A toy kitten's collar covers the joint between body and head and carries a bell that must turn freely. It lies on a flat deck that slopes 21 degrees down to the front. From the deck's centre, x forward and z up, the head is a rounded form 103 mm wide and 87 mm high, with its widest section centred at x 2, z 42, and its underside sits in the collar. The bell's 5.8 mm stem lies in the middle plane and falls forward at 24 degrees. It ends behind the collar in a round head of 9.4 mm, 2.4 mm thick, whose front face is centred at x 29.9, z -7.1. This head reaches 0.6 mm below the deck's face, into a pocket 3.8 mm long and 7 mm wide that is centred at x 27 and has its floor at z -11.6. A child may pull the bell along its stem with 90 N. Indoor use; 100,000 a year.

The pull on the bell decides the inside of this ring. The stem sits in a slot 6.4 mm wide, which leaves 0.3 mm on each side for it to turn. The slot is open below, so the bell goes in before the collar is set down, and the deck then closes it. The stem's head overlaps the slot by 1.5 mm on each side and bears on a flat cut square to the stem.

The collar is glued to the deck. Its wall is only about 2 mm thick at the bottom, so a flange inside widens the foot to about 5 mm. A gap of about 10 mm in the flange lets the bell's head pass.

It is moulded in ABS and parted at its widest ring, 71.4 by 68.2 mm, so both halves draw freely. The top is cut to the head's own form and follows it all round. A line 0.4 mm wide and 0.2 mm deep runs down each side.

CAD program (CadQuery, mm):

```python
"""Collar. Its origin is the middle of its widest ring, 1.6 ahead of the deck's centre and 5.9 above it; z is square to that ring, which slopes 16.45 degrees down to the front.

The places of deck, head and bell below share another origin, from which the deck's centre is at DECK_AT.
"""

import math
import cadquery as cq

DRAFT = 0.75
DECK_AT, DECK_TILT = (41.6, 0, 23.9), 21  # the sloping deck that the collar lies on
HEAD_AT = (43.2, 0, 60)
SEAM_LEAN = 8
FACE_ROWS = [
    (0, -51.6, 51.6, -37.7, 49.3, 0, 2, 2),
    (8, -51.3, 51.3, -37.5, 49, 0, 2, 2),
    (21.5, -50.3, 50.3, -36.6, 45.5, -5.5, 1.9, 2.25),
    (34.5, -42.2, 42.2, -35, 36, -11.5, 1.9, 2.2),
    (46.5, -30.6, 30.6, -32.5, 18.5, -14, 2, 2),
    (54.5, -19, 19, -22, -4, -14, 2, 2),
    (54.5, 0, 0, -14, -14, -14, 2, 2),
]
BACK_ROWS = [  # x runs backward
    (0, -51.6, 51.6, -37.7, 49.3, 0, 2, 2),
    (6, -51.3, 51.3, -37.4, 49.1, 0, 2, 2),
    (16.5, -46, 46, -31, 48, 6.5, 1.8, 2),
    (26.5, -39.8, 39.8, -21.5, 44, 9.5, 1.9, 2),
    (35.5, -27.5, 27.5, -8, 37, 12, 2, 2),
    (41.5, -10, 10, 7, 26, 16, 2, 2),
    (41.5, 0, 0, 16, 16, 16, 2, 2),
]
COLLAR_AT, COLLAR_TILT = (44.1, 0, 33), 14  # its upper edge; the lower one lies on the deck
COLLAR_RINGS = [(0, 34, 29.9), (0.2, 34.9, 32), (0.42, 35.5, 33.5), (0.65, 35.7, 34.1), (0.9, 35.1, 33.8), (1.15, 33.8, 32.8)]  # height as a share, half axes
COLLAR_BORE = [(-0.1, 31.9, 27.7), (0.65, 32.5, 30.6), (1.3, 33, 30.9)]
COLLAR_FOOT, COLLAR_FOOT_BORE = 0.22, [(-0.3, 28.6, 24.3), (0.5, 29.3, 25)]  # a flange inside, glued on the deck, takes a pull on the bell
COLLAR_SEAM = (0.4, 0.2)  # a fine line down each side: width, depth
BELL_AT = (84.6, 0, 11)
BELL_DROOP = 24
BELL_D = 19
BELL_STEM_END = 14.3
BELL_HEAD = (9.4, 2.4)
BELL_NOTCH = (19.4, 6.4)


def tan(angle):
    return math.tan(math.radians(angle))


FAR = 200


def through(rows, count=600):
    """Rows at fine steps along the cubic B-spline that has the given ones as its control points."""
    spans = len(rows) - 3
    knots, out = [0] * 3 + list(range(spans + 1)) + [spans] * 3, []
    for i in range(count + 1):
        t = spans * i / count
        k = min(int(t), spans - 1)
        near = list(rows[k:k + 4])
        for level in (1, 2, 3):
            for j in range(3, level - 1, -1):
                share = (t - knots[k + j]) / (knots[k + j + 4 - level] - knots[k + j])
                near[j] = [a + (b - a) * share for a, b in zip(near[j - 1], near[j])]
        out.append(near[3])
    return out


def stations(rows, count):
    """Rows at even steps along the outline; a closed end stops at a speck."""
    fine = [r for r in through(rows) if min(r[2] - r[1], r[4] - r[3]) > 0.8]
    run = [0]
    for a, b in zip(fine, fine[1:]):
        run.append(run[-1] + math.hypot(b[0] - a[0], math.dist(a[1:5], b[1:5]) / 2))
    out = []
    for k in range(count):
        s = run[-1] * k / (count - 1)
        i = next((i for i, r in enumerate(run) if r > s), len(run) - 1)
        share = (s - run[i - 1]) / (run[i] - run[i - 1])
        out.append([a + (b - a) * share for a, b in zip(fine[i - 1], fine[i])])
    return out


def head_form(way, count=28, around=36, start=277):
    """The face (way 1) or the back of the head (-1), a smooth solid through its rows."""
    sections = []
    for x, y0, y1, z0, z1, mid, below, above in stations(FACE_ROWS if way > 0 else BACK_ROWS, count):
        points = []
        for k in range(around):
            angle = math.radians(start + 360 * k / around)
            c, s = math.cos(angle), math.sin(angle)
            full = above if s > 0 else below
            size = (abs(c) ** full + abs(s) ** full) ** (-1 / full)
            y = (y0 + y1) / 2 + size * c * (y1 - y0) / 2
            z = mid + size * s * (z1 - mid if s > 0 else mid - z0)
            points.append(cq.Vector(way * x + z * tan(SEAM_LEAN), y, z))
        edge = cq.Edge.makeSpline(points, periodic=True, parameters=list(range(around + 1)))
        sections.append(cq.Wire.assembleEdges([edge]))
    return cq.Solid.makeLoft(sections)


BELL = cq.Location(BELL_AT, (0, 1, 0), 90 + BELL_DROOP)


def collar_plane(share):
    tilt = tan(DECK_TILT + (COLLAR_TILT - DECK_TILT) * share)
    origin = cq.Vector(DECK_AT) + (cq.Vector(COLLAR_AT) - cq.Vector(DECK_AT)) * share
    return cq.Plane(origin, (1, 0, -tilt), (tilt, 0, 1))


COLLAR = collar_plane(COLLAR_RINGS[3][0]).location  # on its widest ring


def collar_form(rings, ruled=False):
    wires = [
        cq.Wire.makeEllipse(length, width, cq.Vector(0, 0, 0), cq.Vector(0, 0, 1), cq.Vector(-1, 0, 0))
        .moved(COLLAR.inverse * collar_plane(share).location)
        for share, length, width in rings
    ]
    return cq.Workplane(obj=cq.Solid.makeLoft(wires, ruled))


def bell_notch():
    x, _, z = (COLLAR.inverse * BELL * cq.Location((0, 0, -BELL_D / 2 - 2))).toTuple()[0]
    return cq.Workplane(cq.Plane((x - 6, 0, z - 6), (0, 0, 1), (1, 0, 0))).slot2D(*BELL_NOTCH).extrude(12)


def collar_outside():
    skin = collar_form([(share, length - COLLAR_SEAM[1], width - COLLAR_SEAM[1]) for share, length, width in COLLAR_RINGS])
    seam = cq.Workplane("XY", origin=(0, 0, -15)).rect(COLLAR_SEAM[0], FAR).extrude(30).cut(skin)
    return collar_form(COLLAR_RINGS).cut(bell_notch()).cut(seam)


def collar_room():
    seat = cq.Plane(COLLAR.inverse * BELL * cq.Location((0, 0, 0.05 - BELL_STEM_END)))
    ahead = cq.Workplane(seat).rect(FAR, FAR).extrude(FAR)
    grow = 2 * 20 * tan(DRAFT)
    gap = (
        cq.Workplane(cq.Plane((COLLAR_RINGS[0][1], 0, 5), (1, 0, 0), (0, 0, -1)))
        .rect(20 + grow, BELL_HEAD[0] + 0.4 + grow)
        .extrude(20, taper=DRAFT)
    )
    foot = (
        collar_form([(share, *COLLAR_RINGS[3][1:]) for share in (-0.2, COLLAR_FOOT)])
        .cut(collar_form(COLLAR_FOOT_BORE))
        .cut(gap)  # the head passes through its gap
    )
    head = [head_form(way).moved(COLLAR.inverse * cq.Location(HEAD_AT)) for way in (1, -1)]
    return (
        collar_form(COLLAR_BORE, ruled=True)
        .cut(ahead)  # a flat seat for the bell's head
        .cut(foot)
        .union(cq.Workplane().newObject(head))  # the head sits in it
    )


result = collar_outside().cut(collar_room())
```
